The sloping control panel of a laboratory evaporator needs a dark face that covers the sheet and carries the speed scale. The panel is flat, 127 mm wide and 145 mm up the slope.

Positions are in mm: first to the left of a line 1 mm outside the panel's right edge, then up from the lower fold.

- Twin rocker switch at 88, 30: body 22 × 28.5, flange 25 × 33. Its latches measure 30 over top and bottom as it is pushed in from the front.
- Speed control at 40, 30: 7 mm bush, knob skirt 28 across, 300° of turn for 0 to 150 rpm
- Two lift buttons at 17, 111 and 17, 77: 12 mm bodies, 14 mm flanges
- Panel opening for displays and keys at 66, 92: 52 × 70. An 80 mm square window is glued over it.

Gloved hands use it and wipe it daily. Quantity: 1,500 a year.

The face carries no load, so 0.8 mm polycarbonate foil glued to the panel is enough. A laser cuts the outline and holes and engraves the scale in the same setting, without a tool.

At 113 × 131 mm the foil stays about 6 mm or more inside the panel's edges, so it lies on flat metal and does not lift at a bend.

The rocker's hole is 22.5 × 30.5 mm. Its height lets the 30 mm latches pass without catching the foil, and the 25 × 33 mm flange still covers it. The button holes are 12.2 mm, the speed control's hole is 7.3 mm, and the display opening repeats the panel's 52 × 70 mm.

The scale has 11 marks 30° apart, so each step is 150 / 10 = 15 rpm. They run from 16 to 19 mm radius, outside the knob's 14 mm skirt. Cut 0.3 mm deep, they cannot be wiped off like print. Acetone attacks this plastic, so splashes must be wiped away at once.

The part in CadQuery (millimetres):

```python
"""Control fascia."""

import cadquery as cq

CONTROL_W = 128
FOIL, FASCIA_V, FASCIA_H = 0.8, 73.5, 131
CONTROL_FASCIA_W = 113
OPENING_AT, OPENING = (-66, 92), (52, 70)
BUTTONS = [(-17, 111), (-17, 77)]
BUTTON_D = 12
ROCKER_AT = (-88, 30)
ROCKER_CUT = (22, 28.5)
POT_AT, POT_TURN, DIAL_R = (-40, 30), 300, 18

foil = (
    cq.Workplane("XY")
    .moveTo(-CONTROL_W / 2, FASCIA_V)
    .rect(CONTROL_FASCIA_W, FASCIA_H)
    .extrude(FOIL)
    .edges("|Z")
    .fillet(1)
)

panel_holes = (
    cq.Workplane("XY")
    .pushPoints([OPENING_AT])
    .rect(*OPENING)
    .pushPoints([ROCKER_AT])
    .rect(ROCKER_CUT[0] + 0.5, ROCKER_CUT[1] + 2)
    .pushPoints(BUTTONS)
    .circle((BUTTON_D + 0.2) / 2)
    .pushPoints([POT_AT])
    .circle(7.3 / 2)
    .extrude(FOIL)
)

ticks = (
    cq.Workplane("XY", origin=(*POT_AT, FOIL))
    .polarArray(DIAL_R - 0.5, 90 - POT_TURN / 2, POT_TURN, POT_TURN // 30 + 1)
    .rect(3, 0.2)
    .extrude(-0.3)
)

result = foil.cut(panel_holes).cut(ticks)
```
